Design the pan of a sliding rack tray. It carries four workstations and six power adapters, 20 kg, and sags 2.5 mm at most. Air passes from front to rear. Room: 450 wide, 41.9 above the underside. 2,000 a year, indoors.

Datum: front middle of the underside; x right, y back, z up, mm.

- Side holes 3.2: ears y=12/36, z=19.3; runners, bearing both edges, y=62/154/246/430/522/614, z=8.5; rear tabs y=637, z=8.5/26.5.
- Floor holes 3.2: front strip x=±34.5/72.5/141.5/179.5, y=21; stiffeners x=0/±189, y=293 and x=0/±160, y=426.
- Earth stud 4: x=190, y=635.
- Windows 16x11, in line with those of the front strip above and the air blank below: x=±88/191, y=30.
- Pads 11x7: x=±58/144, y=237.
- Bays x=±53.5/160.5: standoff 7.1, y=409; bracket hooks 7 wide, 24.5 left and 32.5 right, sliding y=341 to 358.
- Adapters x=±34/102/170: two hooked feet, 5 long, 1 thick; spring clips 7.5 wide grip edges at y=510/556, barbs 5 ahead.

The floor has to be stiff, yet full of holes and forms. I take 1.5 mm DC01 on a turret punch, which cuts and forms in one setting, then four bends and powder. At 2,000 a year a press tool this large would not pay.

The pan is 438 x 650 mm, which leaves 6 mm a side for the ears' and runners' legs and rivet heads. The side walls are 41.1 mm high and carry the load lengthwise. Recesses 1.5 mm deep run across the floor and stiffen it the other way. The lips are only 16 mm high, so air passes over them; they rise to corner posts at the ends.

Each adapter gets a mount raised 4 mm, so that the feet and clips stay above the underside. Its two openings each have a tongue 4 x 5 mm for a foot to slide under, and a slot ahead for the clip's barb. The bracket slots are 8.4 x 17.8 mm, and their rear ends stop the hooks. The corners are open, with reliefs, so the bends do not tear.

The model, in FreeCAD:

```python
"""Pan."""

import FreeCAD as App
import Part
from FreeCAD import Vector

SIDES = (-1, 1)


def both_sides(*offsets):
    return sorted({side * offset for side in SIDES for offset in offsets})


U = 44.45
PANEL_H = 43.65
SHEET, THICK = 1.5, 2
RIVET_HOLE = 3.2
PAN_W, PAN_L = 438, 650
PAN_Z, LIP_H, RECESS_H, MOUNT_H = 47, 16, 1.5, 4  # heights
WALL_X, FLOOR_Z, WALL_H = PAN_W / 2, PAN_Z + SHEET, U + PANEL_H - PAN_Z
STEP_Y, STEP_L, STEP_H = 247, 8, 4  # the walls are lower in front of here
FRONT_POST, REAR_POST, LIP_R = 12, 16, 10  # the lips rise to the walls' height at the corners
RELIEF, CORNER_GAP, POST_CHAMFER = 4.5, 0.3, 4
WALL_HOLE, WALL_HOLE_YS, WALL_HOLE_H = 4, (56, 68, 270, 445, 590), 22
RECESS_L, RECESS_W, RECESS_R, RECESS_YS = 405, 34, 2, (60, 192, 453)  # flats of the cross recesses
BAY_RECESS_W, BAY_RECESS_Y = 54, 334
MOUNT_W, MOUNT_L, MOUNT_R = 18, 92, 1  # flat of an adapter mount
MOUNT_PITCH, MOUNT_Y = 68, 538
MOUNT_XS = [(i - 2.5) * MOUNT_PITCH for i in range(6)]
OPENING_W, OPENING_L, TONGUE_W, TONGUE_L = 9, 18.5, 4, 5
CATCH_W, CATCH_L, CATCH_Y = 9, 2.8, -5.4  # slot for a clip's barb
CLIPS = [(x, y) for x in MOUNT_XS for y in (510, 556)]
PAD_HOLE = (11, 7, 2)
PADS = [(x, 237) for x in both_sides(58, 144)]
WINDOW = (16, 11, 2)
WINDOWS = [(x, 30) for x in both_sides(88, 191)]
EARTH_D, EARTH_X, EARTH_Y = 4, 190, 635  # stud for the earth lead, which leaves with the cords at the rear tab
SOLE_REACH = 6
BAY_PITCH, BAY_Y = 107, 336
BAY_XS = [(i - 1.5) * BAY_PITCH for i in range(4)]
STANDOFF_D = 7.1
BAY_TRAVEL = 2 * SOLE_REACH + 3  # frees both ends of a sole, so that the computer lifts straight out
FOOT_X = 4
FOOT_W = 46
NOTCH_W = 11
HOOK_Y = 5
HOOK_W = 7
HOOK_PLAY = 0.7
HOOK_XS = [FOOT_X + x for x in both_sides((FOOT_W + NOTCH_W) / 2)]
HOOK_AHEAD = 0.8  # of a slot before its hook; the slot's ends stop the bracket, still hooked
HOOK_SLOT = (HOOK_W + 2 * HOOK_PLAY, HOOK_AHEAD + THICK + BAY_TRAVEL, 0.5)
HOOK_SLOTS = [(bay + x, BAY_Y + HOOK_Y - HOOK_AHEAD + HOOK_SLOT[1] / 2) for bay in BAY_XS for x in HOOK_XS]
BAY_SCREW_Y = 73
STANDOFFS = [(x, BAY_Y + BAY_SCREW_Y) for x in BAY_XS]
STRIP_RIVETS = [(bay + x, 21) for bay in BAY_XS for x in both_sides(19)]
STIFFENER_ROWS = {293: both_sides(0, 189), 426: both_sides(0, 160)}
STIFFENER_RIVETS = [(x, y) for y, xs in STIFFENER_ROWS.items() for x in xs]
FLOOR_RIVETS = STRIP_RIVETS + STIFFENER_RIVETS
EAR_Z = U + PANEL_H / 2
EAR_RIVET_YS = (12, 36)
TAB_Z = FLOOR_Z + 16
TAB_RIVETS = [(-13, z) for z in both_sides(9)]
RUNNER_Y = 338
RUNNER_PITCH, RUNNER_RIVET_Z = 92, FLOOR_Z + 7
RUNNER_RIVET_YS = both_sides(*[i * RUNNER_PITCH for i in (1, 2, 3)])
EAR_RIVETS = [(y, EAR_Z) for y in EAR_RIVET_YS]
RUNNER_RIVETS = [(RUNNER_Y + y, RUNNER_RIVET_Z) for y in RUNNER_RIVET_YS]
REAR_RIVETS = [(PAN_L + y, TAB_Z + z) for y, z in TAB_RIVETS]
WALL_RIVETS = EAR_RIVETS + RUNNER_RIVETS + REAR_RIVETS


def block(width, length, height, x, y, z):
    """Box centred on x and y, with its bottom at z."""
    return Part.makeBox(width, length, height, Vector(x - width / 2, y - length / 2, z))


def round_bottom(body, r):
    bottom = body.BoundBox.ZMin + 0.01
    return body.makeFillet(r, [e for e in body.Edges if e.BoundBox.ZMax < bottom])


def round_upright(body, r):
    return body.makeFillet(r, [e for e in body.Edges if e.BoundBox.ZLength > 0.01])


def prism(points, direction):
    return Part.Face(Part.makePolygon(points + points[:1])).extrude(direction)


def emboss(body, spots, t, length, width, r, h):
    """Presses a flat up or down by h, with 45 degree walls, into the sheet that lies on z = 0."""
    rise = abs(h)
    root = t / 2  # straight foot below the sloping walls, which ends inside the sheet or in the open
    form = block(length + 2 * rise, width + 2 * rise, root + rise, 0, 0, -root)
    form = round_upright(form, r + rise)
    form = form.makeChamfer(rise, [e for e in form.Edges if e.BoundBox.ZMin > rise - 0.01])
    if h < 0:
        form = form.mirror(Vector(0, 0, 0), Vector(0, 0, 1))
    outer, inner = (t, 0) if h > 0 else (0, t)

    def forms(z):
        return [form.translated(Vector(x, y, z)) for x, y in spots]

    return body.fuse(forms(outer)).cut(forms(inner))


def opening():
    """Opening of an adapter mount, with the tongue that a holder's foot slides under."""
    half = [(OPENING_W / 2, 0), (OPENING_W / 2, OPENING_L), (TONGUE_W / 2, OPENING_L), (TONGUE_W / 2, OPENING_L - TONGUE_L)]
    return half + [(-x, y) for x, y in reversed(half)]


pan = round_bottom(block(PAN_W, PAN_L, WALL_H, 0, PAN_L / 2, 0), 2 * SHEET)
pan = pan.cut(
    round_bottom(block(PAN_W - 2 * SHEET, PAN_L - 2 * SHEET, WALL_H, 0, PAN_L / 2, SHEET), SHEET)
)

# Open corners with bend reliefs
pan = pan.cut([
    block(2 * RELIEF, 2 * RELIEF, RELIEF, x, y, 0)
    for x in both_sides(WALL_X) for y in (0, PAN_L)
])
pan = pan.cut([
    block(CORNER_GAP, 2 * SHEET, WALL_H, x, y, 0)
    for x in both_sides(WALL_X - SHEET - CORNER_GAP / 2) for y in (0, PAN_L)
])

# Low lips between the corner posts
for y, post, top in (0, FRONT_POST, WALL_H - STEP_H), (PAN_L, REAR_POST, WALL_H):
    gap = block(PAN_W - 2 * post, 2 * SHEET, WALL_H, 0, y, LIP_H)
    pan = pan.cut(gap.makeFillet(LIP_R, [e for e in gap.Edges if e.BoundBox.YLength > SHEET]))
    pan = pan.cut([
        prism(
            [
                Vector(x + POST_CHAMFER, y - SHEET, top),
                Vector(x, y - SHEET, top + POST_CHAMFER),
                Vector(x - POST_CHAMFER, y - SHEET, top),
                Vector(x, y - SHEET, top - POST_CHAMFER),
            ],
            Vector(0, 2 * SHEET, 0),
        )
        for x in both_sides(WALL_X - post)
    ])

# Step and holes in the walls
step = [(0, WALL_H - STEP_H), (STEP_Y, WALL_H - STEP_H), (STEP_Y + STEP_L, WALL_H), (0, WALL_H)]
pan = pan.cut(prism([Vector(-WALL_X, y, z) for y, z in step], Vector(PAN_W, 0, 0)))
for spots, d in (
    ([(y, WALL_HOLE_H) for y in WALL_HOLE_YS], WALL_HOLE),
    ([(y, z - PAN_Z) for y, z in WALL_RIVETS], RIVET_HOLE),
):
    pan = pan.cut([
        Part.makeCylinder(d / 2, PAN_W, Vector(-WALL_X, y, z), Vector(1, 0, 0)) for y, z in spots
    ])

# Cross recesses and adapter mounts
pan = emboss(pan, [(0, y) for y in RECESS_YS], SHEET, RECESS_L, RECESS_W, RECESS_R, -RECESS_H)
pan = emboss(pan, [(0, BAY_RECESS_Y)], SHEET, RECESS_L, BAY_RECESS_W, RECESS_R, -RECESS_H)
pan = emboss(pan, [(x, MOUNT_Y) for x in MOUNT_XS], SHEET, MOUNT_W, MOUNT_L, MOUNT_R, MOUNT_H)

# Holes in the floor
foot_hole = prism([Vector(x, y, -LIP_H) for x, y in opening()], Vector(0, 0, 2 * LIP_H))
pan = pan.cut([foot_hole.translated(Vector(x, y, 0)) for x, y in CLIPS])
pan = pan.cut([block(CATCH_W, CATCH_L, 2 * LIP_H, x, y + CATCH_Y, -LIP_H) for x, y in CLIPS])
for spots, (width, length, r) in (WINDOWS, WINDOW), (PADS, PAD_HOLE), (HOOK_SLOTS, HOOK_SLOT):
    pan = pan.cut([
        round_upright(block(width, length, 2 * LIP_H, x, y, -LIP_H), r) for x, y in spots
    ])
for spots, d in (FLOOR_RIVETS, RIVET_HOLE), (STANDOFFS, STANDOFF_D), ([(EARTH_X, EARTH_Y)], EARTH_D):
    pan = pan.cut([Part.makeCylinder(d / 2, 2 * LIP_H, Vector(x, y, -LIP_H)) for x, y in spots])

result = pan.removeSplitter()
Part.show(result)
```
